Two steering cranks in a power broom swing on upright shoulder screws that hang from this part, which also ties the chassis sides together at the rear. The datum is the clutch shaft's axis, across the machine. The sides are 320 mm apart inside. The screws stand 94 mm behind the axis, 109 mm either side of the middle; their 10 mm shoulders end 30 mm above it, below M8 threads 13 mm long. A turning gear reaches 81 mm behind the axis at that height, and a cable-stop plate, to be carried by this part, stands at 110 mm. Each crank loads its screw with up to 110 N sideways and 61 N rearwards, as much as 55 mm below the thread. 1,500 a year, in a damp, salty housing.

The space between gear and cable stop is 29 mm deep. A flat bar 26 mm deep fills it, touches the stop plate along its rear edge for welding, and leaves 3 mm to the gear.

Its thickness follows from the screws: 8 mm gives an M8 thread one diameter of engagement without a welded nut. Strength is no issue. The 110 N acts at the middle of the crank's hub, 30 mm below, and bends the bar with 3.3 Nm, about 17 MPa beside the threaded hole.

S235 welds to the chassis sides at both ends. The blank, 320 x 26 mm, is laser cut, and the two threads are tapped in a jig so that the cranks stand at their right distance. Powder coating follows welding, with the threads plugged.

CAD program (FreeCAD, mm):

```python
"""Frame brace.

The origin is on the underside, midway between the two screws: 94 mm behind
the clutch shaft's axis and 30 mm above it. x runs across the machine, y to the rear, z up.
"""

import FreeCAD as App
import Part
from FreeCAD import Vector

SIDES = (-1, 1)
FRAME_X = 160
REAR = 950
COLLAR_X = 100
COLLAR_LIP = 4
STEER_PIVOT = (COLLAR_X + COLLAR_LIP + 5.1, 930)
BRACE_T = 8
STOP_T = 4

brace = Part.makeBox(
    2 * FRAME_X, 26, BRACE_T,
    Vector(-FRAME_X, REAR - STOP_T - 26 - STEER_PIVOT[1], 0),
)
holes = [
    Part.makeCylinder(4, BRACE_T + 2, Vector(s * STEER_PIVOT[0], 0, -1))
    for s in SIDES
]

result = brace.cut(holes)
Part.show(result)
```
